Design the input shaft of a strain wave gear in a walking robot's hip. A belt pulley drives it, and it turns the gear's wave generator.

Measured from the inner face of the inner bearing, the pieces on it sit as follows:
- inner bearing, 10 × 19 × 5 mm: 0 to 5
- wave generator, bore 12 with a 4 mm keyway: 10 to 31
- outer bearing, same size: 35 to 40
- pulley, bore 10 with a 3 mm keyway: 44 to 57

Loose 4 mm spacers fill the gaps on both sides of the outer bearing. Both bearings are pressed on at the bench, before the pulley. The joint peaks at 200 N m behind a 160:1 gear of 70% efficiency, and the shaft runs at up to 2,600 rpm, in grease. Four a year.

At the joint's peak the shaft carries 200 / (160 × 0.7) = 1.8 N m. Twisting a 10 mm shaft with that gives only about 9 MPa, so the fits and keys decide the material. I turn it from tempered 42CrMo4, mill the keyways and grind the bearing seats to 10.006 mm.

The outer bearing has to pass the pulley's seat, so that seat is relieved to 9.98 mm and the bearing is tight only at its own place. A 16 mm collar stops the wave generator, and a 12.5 mm neck stops the inner bearing without touching its outer ring.

The 12 mm seat ends 0.5 mm short of the wave generator, and the shaft 0.5 mm short of the pulley. One M4 screw in the tapped end therefore clamps the whole stack against the collar. On the pulley's key, 1.8 N m at 5 mm radius is 360 N, about 60 MPa on the hub's flank.

The part in OpenSCAD (millimetres):

```openscad
// Roll input shaft. z runs toward the pulley; the inner face of the inner bearing lies at z = 25.

$fn = 96;
eps = 0.01;

LEAD_IN = 0.5;
EDGE_BREAK = 0.3;
SLIP = 0.03;
NIP = 0.02;        // on keys and pins
FINE_NIP = 0.006;  // on pressed bearing rings (k5)
PITCH = 0.7;       // M4

// BEARING 6800
SMALL_BORE = 10;
SMALL_WIDTH = 5;
SMALL_JOURNAL = SMALL_BORE + FINE_NIP;

RING_W = 12;
WAVE_BORE = 12;
PILOT_BEARING_Z = 19;
WAVE_Z = 29;
WAVE_W = 17;
OUTER_RING_Z = 38;
COVER_Z = OUTER_RING_Z + RING_W;
COVER_T = 5;
COVER_TOP = COVER_Z + COVER_T;
COLLAR_D = 16;
COLLAR_T = 1.5;
NECK_D = 12.5;
SPACER_L = 4;
END_SHORT = 0.5;

// DIN 6885: wide and high, long, sunk
WAVE_KEY = [4, 12, 2.5];
PULLEY_KEY = [3, 8, 1.8];

// The fixed heights here are those of a size 25 gear; a larger one stands further out by lift.
GEAR_RING_W = 14;
LIFT = 6;
// How much further out its cover, pulley and motor stand.
RISE = LIFT + 2 * (GEAR_RING_W - RING_W);

PULLEY_Z = COVER_TOP + SPACER_L;
PULLEY_W = 13;

tail = PILOT_BEARING_Z + LIFT;
wave = WAVE_Z + LIFT;
pulley = PULLEY_Z + RISE;
end = pulley + PULLEY_W - END_SHORT;
step = WAVE_Z + WAVE_W + RISE - END_SHORT;
inner = tail + SMALL_WIDTH;
outer = COVER_TOP + RISE;

journal_r = SMALL_JOURNAL / 2;
wave_r = (WAVE_BORE - SLIP) / 2;
seat_r = (SMALL_BORE - NIP) / 2;

module turned() {
    rotate_extrude()
        polygon([
            [0, tail],
            [journal_r - LEAD_IN, tail],
            [journal_r, tail + LEAD_IN],
            [journal_r, inner],
            [NECK_D / 2, inner],
            [NECK_D / 2, wave - COLLAR_T],
            [COLLAR_D / 2, wave - COLLAR_T],
            [COLLAR_D / 2, wave],
            [wave_r, wave],
            [wave_r, step - EDGE_BREAK],
            [wave_r - EDGE_BREAK, step],
            [journal_r, step],
            [journal_r, outer],
            [seat_r, outer],
            [seat_r, end - LEAD_IN],
            [seat_r - LEAD_IN, end],
            [0, end]
        ]);
}

// DIN 6885, P9: the key sits tight.
module keyway(shaft_d, z, key) {
    width = key[0] - NIP;
    length = key[1];
    sunk = key[2];
    translate([shaft_d / 2 - sunk, 0, z])
        rotate([0, 90, 0])
            linear_extrude(key[0])
                hull()
                    for (side = [-1, 1])
                        translate([side * (length - width) / 2, 0])
                            circle(d = width);
}

// Blind threads that run three pitches past the screw's tip.
module tap(z, size, engaged) {
    depth = engaged + 3 * PITCH;
    translate([0, 0, z - depth])
        cylinder(d = size, h = depth + eps);
}

difference() {
    turned();
    keyway(WAVE_BORE, wave + WAVE_W / 2, WAVE_KEY);
    keyway(SMALL_JOURNAL, pulley + PULLEY_W / 2, PULLEY_KEY);
    tap(end, 4, 7);
}
```
